- Four of these cross the top of a shredder's frame and hold its plastic roof covers. None of these covers' screws may be driven from outside.
- Each spans two roof bows of 30 x 30 x 3 mm steel tube, whose inner sides are 702 mm apart.
- Datum: the plane on which the covers' blocks rest, and the middle of the span. The blocks have M6 inserts and sit 270 mm to each side of the middle. The bows' upper faces lie 13 mm below this plane.
- The front beam also takes two lid hinge tabs on its front side, 170 mm from the middle. They are 5 mm thick, and their upper faces lie 0.8 mm below the datum plane. Each hinge brakes with 2 N m, so the lid twists the beam with 4 N m.
- The rearmost takes two hood brackets on its rear side, also at 170 mm. Below it, filter studs end 99 mm under the datum plane, and the filters must lift by 45 mm to come off.
- Yearly need: 600.

Sawn 30 x 30 x 3 mm S235 tube, 702 mm long with square ends, is welded between the bows and powder-coated with the frame. It is the same section as the bows, so it adds no further tube to stock.

- **Depth:** the beam stands 13 mm above the bows, so 17 mm of its 30 mm height lies between them. The upper 4.5 mm of that faces their rounded corners, which leaves 12.5 mm against their flat sides to weld. Under the rearmost beam, 99 - 30 - 45 leaves 24 mm above a lifted filter.
- **Holes:** two 7 mm holes, 540 mm apart, pass both walls. M6 screws go up through the tube into the blocks, so no screw shows on the covers.
- **Closed section:** the lid twists the front beam. 4,000 N mm over 2 x 27² x 3 gives about 1 MPa.

The sides take the hinge tabs and hood brackets by welding, so all four beams are drilled alike. The brackets lie on the flat, but the tabs sit so high that most of their edge faces the tube's rounded corner: the weld there has to fill a gap of up to 1.9 mm.

CAD program (CadQuery, mm):

```python
"""Roof beam, along z from one end, with y up and the origin on the tube's middle line.

The blocks rest on the face at y = 15; the middle of the span is at z = 351.
"""

import cadquery as cq

HALF = 400
SKIN = 4
BLOCK_H = 15
TUBE = 30
TUBE_T = 3
FRAME_X = HALF - SKIN - BLOCK_H - TUBE / 2
INSIDE_X = FRAME_X - TUBE / 2
ROOF_FIX_X = 270
TUBE_HOLE = 7
SIDES = (-1, 1)

length = 2 * INSIDE_X
size = (TUBE, TUBE, TUBE_T)
through = [INSIDE_X + s * ROOF_FIX_X for s in SIDES]

w, h, t = size
bore = (
    cq.Workplane("XY")
    .rect(w - 2 * t, h - 2 * t)
    .extrude(length)
    .edges("|Z")
    .fillet(t / 2)
)
holes = (
    cq.Workplane("XZ")
    .pushPoints([(0, z) for z in through])
    .circle(TUBE_HOLE / 2)
    .extrude(w, both=True)
)
bar = (
    cq.Workplane("XY")
    .rect(w, h)
    .extrude(length)
    .edges("|Z")
    .fillet(1.5 * t)
    .cut(bore)
    .cut(holes)
)

result = bar
```
